A sprung button releases the lid of a pool cleaner. Something must back up its spring and stop the button. Datum: robot centre on the floor; x outward through the button, z up; mm.

- Fixing points: two bosses in the shell above, at (149.5, ±21), undersides at z 183, pilots for 2.9 mm screws driven from below.
- Spring: Ø10, axis along x at y 0, z 172. Its inner end lies at x 147.8, and it pushes with 7 N at most.
- Button: a hollow stem inside the spring meets the same plane after 3.5 mm of travel. A thumb may then press with 50 N.
- The chassis wall stands behind, at x 144.8.
- The spring must not slip sideways during assembly.
- Wet, 40,000 a year.

Only 3 mm lie between the spring's end and the chassis wall, so the seat has to be thin and hang from above. It becomes an angle: a flange 2.2 mm thick and 50 mm long under the two bosses, with a plate 24 mm wide hanging down behind the spring.

The thumb's 50 N acts 8.8 mm below the flange. Over a section of 24 × 2.4 mm that is 440 / 23 = 19 MPa, about half of what ABS bears. The flange twists harder, with about 22 MPa of shear beside the plate; to be tested. Two ribs at right angles to the plate stiffen it further.

Those ribs do a second job. They stand 10.7 mm apart, one on each side of the 10 mm spring, and keep it in line while the screws go in.

The piece is moulded in ABS, parted at the top of the flange. All of it draws vertically, so the tool needs no slides.

The part in build123d (millimetres):

```python
"""Spring seat."""

import math
from build123d import *

BOTH = (1, -1)
LEAST = 0.5  # draft of the plate and the guides, in degrees
SMALL_CLEAR_D = 3.2
BUTTON_Z = 172
SPRING_D = 10
SPRING_SEAT_X, SPRING_SEAT_T, SPRING_SEAT_TOP = 147.8, 2.2, 183
SPRING_SEAT_SCREW = (149.5, 21)
X = Vector(1, 0, 0)
Z = Vector(0, 0, 1)
CUT = Mode.SUBTRACT


def tan(degrees):
    return math.tan(math.radians(degrees))


def level(z):
    """A sketch plane at height z that looks up."""
    return Plane.XY.offset(z)


def pad(at, width, depth, length, draft=0.0, r=0.0, way=Z, across=X):
    """A rib, block or pocket, width along 'across', which narrows from its foot by the draft."""
    face = Face.make_rect(width, depth)
    face = Plane(at, x_dir=across, z_dir=way) * (face.fillet_2d(r, face.vertices()) if r else face)
    return Solid.extrude_taper(face, way * length, draft) if draft else Solid.extrude(face, way * length)


back, (x, y), foot = SPRING_SEAT_X - SPRING_SEAT_T, SPRING_SEAT_SCREW, SPRING_SEAT_TOP - SPRING_SEAT_T
height = SPRING_SEAT_TOP - BUTTON_Z + SPRING_D / 2 + 3
with BuildPart() as seat:
    with BuildSketch(level(foot)):  # flange
        with Locations((x, 0)):
            RectangleRounded(2 * (x - back) + 0.6, 2 * y + 8, 2)
        with Locations((x, y), (x, -y)):
            Circle(SMALL_CLEAR_D / 2, mode=CUT)
    extrude(amount=SPRING_SEAT_T)
    add(pad((back + SPRING_SEAT_T / 2, 0, SPRING_SEAT_TOP), SPRING_SEAT_T + 2 * (SPRING_SEAT_TOP - BUTTON_Z) * tan(LEAST), 24, height, LEAST, way=-Z))
    add([pad((x, s * (SPRING_D / 2 + 1.3), SPRING_SEAT_TOP), 6, 1.9, height - 2, LEAST, way=-Z) for s in BOTH])  # guides

result = seat.part
```
